The gate keeps two drone batteries from sliding out of their cage, and comes off by hand at each battery change. Build quantity is 200 a year.

Datum: the packs' rear faces, at the height of the fixing screws. The cage's side walls are 280 mm apart over their outsides and 2 mm thick, and end 16 mm behind the datum. Each has a nut for an M4 thumb screw, put in from outside, 5 mm behind the datum.

Two rubber buffers, 20 mm long and tapped M4, sit on the gate 48 mm either side of the middle and must press on the packs, squeezed by 2 mm. At 2 g the packs push back with 250 N in all. Battery plugs stick out from 82 mm above the screws, and the gate mustn't block them.

The gate is a beam across 284 mm, loaded at two points. Each buffer brings 125 N, 93 mm in from the wall, which bends it with 11.6 N m. A flat strip 46 by 2 mm would see about 380 MPa, twice the yield of 5052-H32. So I bend a 14 mm lip along the top and bottom edges. Even across the middle window that brings the stress to about 60 MPa.

It is one laser-cut blank of 2 mm sheet with four bends. Two ears reach forward outside the cage walls and take the thumb screws. The lips are 256 mm long, so they pass between the walls, and they end 6 mm short of the packs. The inner face stands 18 mm behind the packs, which squeezes the 20 mm buffers by 2. With its lips the gate is 54 mm high, well below the plugs. Three slots, one between the buffers and one outside each, save weight.

CAD program (CadQuery, mm):

```python
"""Cage gate, lying on its outer face, which stands 20 behind the packs' rear faces.

x points up from the height of the screws, and z forward to the packs.
CAGE_TAIL and GATE_SCREW_X count backward from a point 119 ahead of the packs' rear faces.
"""

import cadquery as cq

PLATE = 2  # thickness of the sheet
BEND_R = 2
CLEAR = {3: 3.4, 4: 4.5, 5: 5.5, 6: 6.6}
CAGE_W = 280
CAGE_TAIL = 135
GATE_H = 46
GATE_FLANGE = 32
GATE_SCREW_X = 124
GATE_LIP, GATE_LIP_L = 14, 256
BUFFER_Y = 48


def channel(plane, width, height, length):
    """A sheet that is bent to a U, open toward the plane's +y and centred on the plane."""
    half, outer = width / 2, BEND_R + PLATE
    return (
        cq.Workplane(plane)
        .moveTo(-half, height)
        .lineTo(-half, outer)
        .tangentArcPoint((outer, -outer))
        .lineTo(half - outer, 0)
        .tangentArcPoint((outer, outer))
        .lineTo(half, height)
        .lineTo(half - PLATE, height)
        .lineTo(half - PLATE, outer)
        .tangentArcPoint((-BEND_R, -BEND_R))
        .lineTo(outer - half, PLATE)
        .tangentArcPoint((-BEND_R, BEND_R))
        .lineTo(PLATE - half, height)
        .close()
        .extrude(length / 2, both=True)
    )


GATE_X = CAGE_TAIL + BEND_R + PLATE

gate = channel("YZ", CAGE_W + 2 * PLATE, GATE_FLANGE + BEND_R + PLATE, GATE_H)
gate = gate.edges("|Y").edges(">Z").fillet(4)
gate = gate.union(channel("XZ", GATE_H + 2 * (BEND_R + PLATE), GATE_LIP, GATE_LIP_L))

slots = cq.Workplane("XY").pushPoints([(0, -95), (0, 0), (0, 95)]).slot2D(60, 24, 90).extrude(PLATE)
buffer_holes = (
    cq.Workplane("XY").pushPoints([(0, -BUFFER_Y), (0, BUFFER_Y)]).circle(CLEAR[4] / 2).extrude(PLATE)
)
screw_holes = (
    cq.Workplane("XZ", origin=(0, 0, GATE_X - GATE_SCREW_X)).circle(CLEAR[4] / 2).extrude(CAGE_W, both=True)
)

result = gate.cut(slots).cut(buffer_holes).cut(screw_holes)
```
